- Upright of a robot's stand; the robot's pelvis slides up and down its front.
- Datum: the foot of the front face, on the centre line.
- Two rails, 23 mm wide and 680 long, stand at x = ±32 from height 385. Each has nine holes for M6 screws, 80 apart, the first at 405.
- A lever's M10 stud, 55 mm long, screws in from the back at height 959. Its tip must stand 10 mm out of the front.
- A buffer's bracket takes M8 screws on the centre line at 771 and 787.
- Foot angles take M6 screws at height 26: at x = -30, 0 and 30 in front and behind, and at mid-depth on each side.
- Load: 560 N hanging 205 mm in front of the post's middle.
- Indoors, in view; 50 a year.

The stud fixes the depth: 55 mm less the 10 mm that must stand out leaves 45 mm. The rails fix the width: their outer edges are 87 mm apart, so 90 mm backs them fully.

I saw it from extruded 6063 box section. At 1,090 mm it weighs 4.8 kg; the same section in steel would weigh about 14 kg.

Every fastening is a thread in the wall, since no hand reaches a nut inside. A 7 mm wall gives M6 seven turns and M8 more than five. The M10 hole is tapped through both walls in one go, so the stud is guided at two places.

Bending is 560 N x 205 mm = 115 N m. On about 21,000 mm³ that is 5.5 MPa, and the post leans some 1.6 mm at the lever's height.

The section has two shallow grooves front and back. The top edges are broken by 0.4 mm, and the post is anodised black.

The model, in CadQuery:

```python
"""Post. It stands on the stand's deck at z = 0. The brief's datum is at (0, 183, 0) here, and the front looks to -y."""

import cadquery as cq

EDGE_BREAK = 0.4  # ground onto the post's top edges

POST, POST_WALL, POST_Y = (90, 45, 1090), 7, 183
RAIL_X = 32
RAIL_LOW = 385
RAIL_PITCH = 80
RAIL_HOLES = [RAIL_LOW + 20 + RAIL_PITCH * k for k in range(9)]
SQUAT = 70
CLAMP = (0, POST_Y + POST[1], 959)
CLAMP_THREAD = 10
TONGUE_LOW = 921
BUFFER = (30, 30)
BUFFER_SEAT = (0, POST_Y - 18, TONGUE_LOW - SQUAT - BUFFER[1])
BUFFER_SCREWS = [(0, BUFFER_SEAT[2] - z) for z in (34, 50)]
ANGLE_HOLES = {"Long angle": (-30, 0, 30), "Short angle": (0,)}

middle = (0, POST_Y + POST[1] / 2, 0)
front = cq.Workplane("XZ", origin=(0, POST_Y, 0))
side = cq.Workplane("YZ", origin=(-POST[0] / 2, POST_Y + POST[1] / 2, 0))

bore = (
    cq.Workplane("XY", origin=middle)
    .rect(POST[0] - 2 * POST_WALL, POST[1] - 2 * POST_WALL)
    .extrude(POST[2])
    .edges("|Z")
    .fillet(2)
)
grooves = cq.Workplane("XY", origin=middle).rarray(22, POST[1], 2, 2).rect(6, 4).extrude(POST[2])

column = (
    cq.Workplane("XY", origin=middle)
    .rect(POST[0], POST[1])
    .extrude(POST[2])
    .edges("|Z")
    .fillet(1)
    .cut(bore)
    .cut(grooves)
    .faces(">Z")
    .edges()
    .chamfer(EDGE_BREAK)
)

rail_holes = front.pushPoints([(x, z) for x in (-RAIL_X, RAIL_X) for z in RAIL_HOLES]).circle(6 / 2).extrude(-POST_WALL)
buffer_holes = front.pushPoints(BUFFER_SCREWS).circle(8 / 2).extrude(-POST_WALL)
clamp_hole = cq.Workplane("XZ", origin=CLAMP).circle(CLAMP_THREAD / 2).extrude(POST[1])  # tapped through both walls in one go
long_angle_holes = front.pushPoints([(x, 26) for x in ANGLE_HOLES["Long angle"]]).circle(6 / 2).extrude(-POST[1])
short_angle_holes = side.pushPoints([(x, 26) for x in ANGLE_HOLES["Short angle"]]).circle(6 / 2).extrude(POST[0])

result = (
    column.cut(rail_holes)
    .cut(buffer_holes)
    .cut(clamp_hole)
    .cut(long_angle_holes)
    .cut(short_angle_holes)
)
```
